Protective earth wires of up to 6 mm² copper are screwed to the front of a servo drive. This part takes them in and connects them to the metal base inside the plastic case. Datum: the case's front lower left corner; x right, y back, z up, in mm.
- Wires: two M4 screws from the front, at x = 45 and 55, z = −5.3, on a bare contact face at y = 0.
- Base: a milled pad at z = 3.5, facing down, with M4 threads at x = 45 and 55, y = 40. The screws go in from below.
- Case: its underside slopes from z = 0 at the front to −0.4 at y = 46. A slot in it round the two threads is 9.5 wide and 19.5 long.
- Nothing may hang below z = −12.
- The path must conduct at least as well as the wire.
- Yearly need: 3,000.

The path turns from a front face to a pad inside, and the wire screws need deep threads. That suits a small die casting in A380 better than bent sheet.

A block 20 mm wide and 8 mm deep carries the wire screws; the threads run right through it, twice their diameter. A 4 mm arm with a rib below leads back under the case, 0.1 mm or more clear of it. Two round feet, 8.6 mm at the root, rise through the slot to the pad, so the screws clamp metal on metal and never the plastic.

The narrowest section is at the feet's tops, 2 × 32.4 = 65 mm². A380 conducts about a quarter as well as copper, so the wire's 6 mm² needs some 25 mm². The contact face is milled, and the part is tumbled but not painted.

CAD program (CadQuery, mm):

```python
"""Earth tab."""

import math
import cadquery as cq

DRIVE_W = 100
TAB_X, TAB_DROP, TAB_T, EARTH_XS, EARTH_Z = (40, 60), 10, 8, (45, 55), -5.3
TAB_TOP, TAB_ARM, FOOT_Y, FOOT_Z, EARTH_THREAD = -0.5, 4, 40, 3.5, (4, 9.5, 11)
TAP_DRILL = {3: 2.5, 4: 3.3, 6: 5, 12: 10.2}


def panel(us, vs, radius=0):
    """A rectangle from us[0] to us[1] and from vs[0] to vs[1]."""
    sketch = cq.Sketch().rect(us[1] - us[0], vs[1] - vs[0])
    if radius:
        sketch = sketch.vertices().fillet(radius).reset()
    center = (sum(us) / 2, sum(vs) / 2, TAB_TOP)
    return cq.Workplane("XY", origin=center).placeSketch(sketch)


def tapped(size, thread, drilled, origin):
    """The room of a blind tapped hole, from the origin toward the back."""
    core = TAP_DRILL[size] / 2
    return (
        cq.Workplane("XY", origin=origin)
        .polyline([
            (0, 0),
            (size / 2, 0),
            (size / 2, thread),
            (core, thread),
            (core, drilled),
            (0, drilled + core * math.tan(math.radians(20))),
        ])
        .close()
        .revolve(360, (0, 0, 0), (0, 1, 0))
    )


def cone(r1, r2, height, x, direction=(0, 0, 1)):
    """A cone that starts on the top of the tab, at the foot."""
    return cq.Workplane(
        obj=cq.Solid.makeCone(r1, r2, height, cq.Vector(x, FOOT_Y, TAB_TOP), cq.Vector(*direction))
    )


def tab_casting():
    mid = sum(TAB_X) / 2
    casting = (
        panel(TAB_X, (-0.6, TAB_T)).extrude(-TAB_DROP - TAB_TOP, taper=1.5)
        .union(panel(TAB_X, (0, FOOT_Y + 6), 1).extrude(-TAB_ARM, taper=1.5))
        .union(panel((mid - 1.5, mid + 1.5), (1, FOOT_Y - 6)).extrude(-7, taper=2))
    )
    for x in EARTH_XS:
        casting = (
            casting.union(cone(4.3, 4.1, FOOT_Z - TAB_TOP, x))
            .cut(cone(2.3, 2.55, FOOT_Z - TAB_TOP, x))
            .cut(cone(2.3, 2.5, TAB_ARM, x, (0, 0, -1)))
        )
    return casting


tab = tab_casting().cut(
    cq.Workplane("XZ", origin=(DRIVE_W / 2, 0, -5)).rect(DRIVE_W, 30).extrude(2)
)
for x in EARTH_XS:
    tab = tab.cut(tapped(*EARTH_THREAD, origin=(x, 0, EARTH_Z)))

result = tab
```
